Low sun from the side dazzles the day and thermal camera on a ground robot's mast, so its housing needs a shade on its left side, as seen looking forward. Measure forward and up from the camera's tilt axis: the housing's flat side runs from 36 mm behind to 36 mm in front and from 103 to 163 mm up, with two holes for 3.5 mm tapping screws at 18 mm behind and in front, 145 mm up. The nearer lens looks forward from 33 mm in front, 137 mm up and 36 mm in from that side, and needs 25° of clear view to each side. A drum below reaches 88 mm from the axis. It tilts with the camera in wind, rain and sun. 100 are wanted yearly.

At 100 a year a mould does not pay, so I have it sintered from PA12 powder and painted against the sun. It weighs little on the tilting head.

The plate begins at the housing's rear edge and runs to 104 mm in front. From the lens to that edge is atan(36/71) = 27°, just outside the clear view; beyond 110 mm it would show in the picture. It rises to 196 mm at the front to catch higher sun and slopes down to 166 mm at the rear. Its lower edge is at 96 mm, above the drum.

A flat 3 mm sheet would flutter, so it is a tray 22 mm deep with a 3 mm rim toward the housing. Two 14 mm posts carry the screws. Their heads sink through 8 mm holes and bear on the last 3 mm, so short screws reach the housing.

The part in build123d (millimetres):

```python
"""Side plate. The sun shield beside the lenses: a shallow tray whose rim faces the box."""

from build123d import *

SHEET = 2
CAMERA_BOX = (-62, 55, 78)
CAMERA_BOX_Y = 36
BOX_WALL = 3
SIDE_PLATE_SCREWS = ((-18, 145), (18, 145))
TAPPING_CLEAR = 4


def facing(origin, normal, x_dir=None):
    """A place whose z is the normal; y points up unless x_dir is given."""
    return Location(Plane(origin, x_dir=x_dir or Vector(0, 0, 1).cross(Vector(normal)), z_dir=normal))


def outline(points, plane=Plane.XY, radius=0):
    with BuildSketch(plane) as sketch:
        area = sum(a[0] * b[1] - a[1] * b[0] for a, b in zip(points, [*points[1:], points[0]]))
        Polygon(*(points if area > 0 else points[::-1]), align=None)
        if radius:
            fillet(sketch.vertices(), radius)
    return sketch.sketch


def holes(places, d, depth=SHEET + 1):
    with Locations(*places):
        Hole(d / 2, depth)


shape, depth = [(-CAMERA_BOX_Y, 96), (104, 96), (104, 196), (70, 196), (-CAMERA_BOX_Y, 166)], 22
back = Plane.YZ.offset(CAMERA_BOX[0] - depth)
with BuildPart() as part:
    extrude(outline(shape, back, 9), depth)
    with BuildSketch(back.offset(BOX_WALL)):
        offset(outline(shape, radius=9), -BOX_WALL, mode=Mode.ADD)
    extrude(amount=depth, mode=Mode.SUBTRACT)
    screws = [facing((CAMERA_BOX[0] - depth / 2, y, z), (1, 0, 0)) for y, z in SIDE_PLATE_SCREWS]
    with Locations(*screws):
        Cylinder(7, depth)
    holes(screws, TAPPING_CLEAR, depth)
    holes([at * Pos(0, 0, -depth / 2) for at in screws], 8, depth - BOX_WALL)

result = part.part
```
